Design the rear wall of a charger cabinet, which hangs outdoors on a column. Datum: the middle of the lower edge of the cabinet's body.

- The body is 474 x 644 mm outside with corner radii of 32 mm. Its walls are 1.5 mm steel and end in one plane.
- A removable plate of 402 x 106 mm, centred 587 mm up, lies on a gasket outside. Its twelve M3 screws stand at x = ±39, ±117 and ±195 mm, 47 mm above and below its middle.
- Through the opening behind that plate, a fitter places two connectors whose tops are 520 mm up.
- Four hangers sit outside at x = ±130 mm, 123 and 453 mm up. One upper hanger may pull with 310 N. Cross braces under them end 3 mm inside the body's outer sides.
- The cabinet is lifted in one piece, with a limit of 50 kg.
- Rain, -25 to 50 °C, IP54.
- Quantity: 2,000 a year.

This is a flat closing sheet, so I laser-cut it from 1.5 mm steel, weld it to the body and coat both together.

It has the body's full outline, 474 x 644 mm, and lies on the ends of the walls. The joint is then an outside corner that a welder can reach all round.

The opening is 378 x 82 mm. That leaves a land 12 mm wide under the removable plate on every side, with the screws in its middle, so the gasket has foam on both sides of each screw. Press-in M3 nuts go into 4.2 mm holes, because 1.5 mm of sheet is too thin for a lasting thread.

The braces carry the hangers' pull almost to the side walls, so the sheet need not be thick. At 2 mm it would weigh 1.1 kg more: 0.27 m² x 0.5 mm x 7.85 kg per m² and mm. The cabinet's lift has better uses for that.

The model, in build123d:

```python
"""Shell back. Its inner face is y = 0, and y points outward; z = 0 is the door's lower edge, 3 mm below the body's, so heights here are 3 mm more than in the brief."""

from build123d import *

T = 1.5  # cabinet sheet
CLINCH = {3: (4.2, 6.3, 1.5), 4: (5.4, 7.9, 2), 5: (6.4, 8.7, 2), 6: (8.7, 11, 4), 8: (10.5, 12.7, 5.5)}  # shank, body, height
CAB_W = 480
CAB_H = 650
CAB_R = 35
MID = CAB_H / 2
INSET = 3  # the door stands proud of the shell all round
SHELL_W, SHELL_H, SHELL_R = CAB_W - 2 * INSET, CAB_H - 2 * INSET, CAB_R - INSET
PLATE_Z = 590
PLATE_OPENING = (378, 82)
PLATE_PITCH = (78, 94)
PLATE_COLUMNS = 6
CUT = Mode.SUBTRACT


def across(axis, at=0):
    """The sketch plane square to an axis. Its coordinates are y, z for X; x, z for Y; x, y for Z."""
    return {"X": Plane.YZ.offset(at), "Y": Plane.XZ.offset(-at), "Z": Plane.XY.offset(at)}[axis]


def about(size, middle=0):
    return middle - size / 2, middle + size / 2


PLATE_SCREWS = [((k - (PLATE_COLUMNS - 1) / 2) * PLATE_PITCH[0], z) for z in about(PLATE_PITCH[1], PLATE_Z) for k in range(PLATE_COLUMNS)]

with BuildPart() as back:
    with BuildSketch(across("Y")):
        with Locations((0, MID)):
            RectangleRounded(SHELL_W, SHELL_H, SHELL_R)
        with Locations((0, PLATE_Z)):
            RectangleRounded(*PLATE_OPENING, 3, mode=CUT)
        with Locations(PLATE_SCREWS):
            Circle(CLINCH[3][0] / 2, mode=CUT)
    extrude(amount=-T)

result = back.part
```
